- Last guide of the needle thread on a bag closing head. It brings the thread from the front cover into the throat, close to the needle.
- Datum: an M4 thread in the cover's flat face. "Right" is toward the sack, "rear" is into the throat.
- The cover's edge lies 8 mm to the right of the datum; beyond it the throat is open.
- Thread is wanted first just past that edge, then about 46 mm right and 32 mm rear, at the height of the datum.
- Needle holder: 12 mm across, running left and right, its axis 47 mm to the rear and 1 mm lower. Nothing may touch it.
- Thread pull: jerks of about 5 N, 2,750 a minute.
- Lint in the air. Volume: 400 a year.

Two thread eyes and a fixing hole lie on one line, so a strip of sheet does the job: 1.5 mm DC01, 11 mm wide, laser-cut, bent once and blackened. The first eye is 10 mm from the screw, just past the cover's edge. At 18 mm the strip bends by 48 degrees into the throat, and its second eye then comes out 46 mm to the right and 32 mm to the rear.

The tip ends 5 mm beyond that eye, about 35 mm to the rear. The needle holder's near side is at 41 mm, so some 5 mm of air remain.

Both eyes are 3.5 mm wide. Tumbling before blackening takes off their sharp edges, which would fray the thread. A 5 N jerk at the second eye loads the strip most at the first, where 7.5 mm of its width remain: 5 x 48 / 2.8 = 86 MPa, which is harmless. With a single screw the strip can be swung a little to line up with the needle; the price is that it must be tightened well.

CAD program (OpenSCAD, mm):

```openscad
/*
Needle guide.

The origin is the datum thread's axis at the cover's face. X runs right, Y up and Z to the front, so the rear is -Z.
*/

$fn = 96;

thickness = 1.5;
radius = 1.5;
x = 18;
angle = 48;

width = 11;
left = -6;
end = 66;
corner = 2;
datum_hole_d = 4.5;
hole_r = 1.75;
flat_hole_x = 10;
leg_hole_at = 61;

half = angle * PI / 180 * (radius + 0.38 * thickness) / 2;
start = x + half;
outer = radius + thickness;

bend_steps = 24;
eps = 0.01;

// A point [x, z] of the bend, at radius r from its axis.
function around(r, degrees) =
    [x - half + r * sin(degrees), -radius + r * cos(degrees)];

// A point [x, z] of the sloping leg, at a length from the end of the bend.
function along(r, length) =
    around(r, angle) + length * [cos(angle), -sin(angle)];

module body() {
    rotate([90, 0, 0])
        linear_extrude(width, center = true)
            polygon(concat(
                [[left, 0]],
                [for (i = [0 : bend_steps]) around(radius, angle * i / bend_steps)],
                [along(radius, end - start), along(outer, end - start)],
                [for (i = [bend_steps : -1 : 0]) around(outer, angle * i / bend_steps)],
                [[left, thickness]]
            ));
}

// Places children on the leg's inner face, with X down the leg and Z out of it.
module on_leg(length) {
    p = along(radius, length);
    translate([p[0], 0, p[1]])
        rotate([0, angle, 0])
            children();
}

// Rounds the two corners of a strip that ends at X = 0 and runs to -X.
module corner_cutter() {
    translate([0, 0, -eps])
        linear_extrude(thickness + 2 * eps)
            difference() {
                translate([-corner, -width / 2 - eps])
                    square([corner + eps, width + 2 * eps]);
                offset(r = corner)
                    offset(delta = -corner)
                        translate([-3 * corner, -width / 2])
                            square([3 * corner, width]);
            }
}

module hole(r) {
    translate([0, 0, -eps])
        cylinder(r = r, h = thickness + 2 * eps);
}

module needle_guide() {
    difference() {
        body();

        translate([left, 0, 0])
            mirror([1, 0, 0])
                corner_cutter();
        on_leg(end - start)
            corner_cutter();

        // flat holes
        hole(datum_hole_d / 2);
        translate([flat_hole_x, 0, 0])
            hole(hole_r);

        // leg hole
        on_leg(leg_hole_at - start)
            hole(hole_r);
    }
}

needle_guide();
```
